- Closes the filler of a 117 litre spray tank and lets air in as the tank empties.
- Datum: the filler neck's top rim, on its axis; z up.
- Neck: HDPE, male thread M80 x 3, 13 mm long from the rim down; rim 68 mm inside, 80 outside. Below the thread the neck is plain, still 80 mm outside.
- Gasket: soft closed-cell sponge ring, 64 x 74 x 3 mm, to be squeezed by a third.
- Vent: a snap-in umbrella valve for a 14 mm hole in a 4 mm wall.
- Opened by hand in wet gloves many times a day.
- Herbicides, fertiliser, sun.
- 300 a year.

At 300 a year a mould with an unscrewing core would not pay back, so the cap is turned from 90 mm acetal bar. Acetal cuts a clean thread and slides on the HDPE neck without seizing. Ordinary acetal chalks and cracks in the sun, so the bar is a black, UV-stabilised grade.

The gasket sits in a recess 2 mm deep. When the cap's shoulder meets the rim, the 3 mm sponge is squeezed to 2 mm, so nobody can over-tighten it. It bears on the rim over a width of 3 mm. The skirt reaches 18 mm down and covers the whole thread.

A bore of 80 mm right up to the shoulder would leave the threading tool no room to run out, and the skirt no clearance on the plain neck below the thread. The sponge stands out by only 1 mm, so a thread that jams any earlier leaves the filler open. The bore is therefore 81 mm over the first 4 mm under the shoulder, and again from 12 mm down to the skirt's end, where it clears the neck by 0.5 mm all round. The 8 mm of thread between them still gives more than two and a half turns.

For gloved hands, the top is milled away to leave two wings, 12 mm thick and 20 mm high, from 12 mm off the axis out to the edge. That gives a lever of about 40 mm. Between them a 4 mm floor holds the vent valve, whose lid lies sheltered by the wings.

The part in CadQuery (millimetres):

```python
"""Tank cap, turned from black, UV-stabilised acetal bar."""

import cadquery as cq

FILLER_D = 80
CAP_GASKET, CAP_RECESS, CAP_TOP, VENT_D = (64, 74, 3), 2, 6, 14  # the gasket's bore, outside and thickness
WING_T, WING_H, WING_START = 12, 20, 12
RELIEF_D, CAP_THREAD = 81, (-4, -12)  # the thread, drawn plain, lies between a run-out for the tool and a clearance on the neck
CAP_PROFILE = [
    (0, CAP_RECESS),
    (CAP_GASKET[1] / 2, CAP_RECESS),
    (CAP_GASKET[1] / 2, 0),
    (RELIEF_D / 2, 0),
    (RELIEF_D / 2, CAP_THREAD[0]),
    (FILLER_D / 2, CAP_THREAD[0]),
    (FILLER_D / 2, CAP_THREAD[1]),
    (RELIEF_D / 2, CAP_THREAD[1]),
    (RELIEF_D / 2, -17.5),
    (FILLER_D / 2 + 1, -18),
    (45, -18),
    (45, CAP_TOP - 2),
    (43, CAP_TOP),
    (43, CAP_TOP + WING_H - 3),
    (40, CAP_TOP + WING_H),
    (0, CAP_TOP + WING_H),
]

top = cq.Workplane("XY", origin=(0, 0, CAP_TOP))

wings = (
    top.pushPoints([(0, WING_START + 20), (0, -WING_START - 20)])
    .rect(WING_T, 40)
    .extrude(WING_H)
    .edges("|Z")
    .fillet(4)
)
waste = top.circle(50).extrude(WING_H).cut(wings)

cap = (
    cq.Workplane("XZ")
    .polyline(CAP_PROFILE)
    .close()
    .revolve(360, (0, 0, 0), (0, 1, 0))
    .cut(waste)  # leaves two wings for the hand
    .cut(top.circle(VENT_D / 2).extrude(-CAP_TOP))
)

result = cap
```
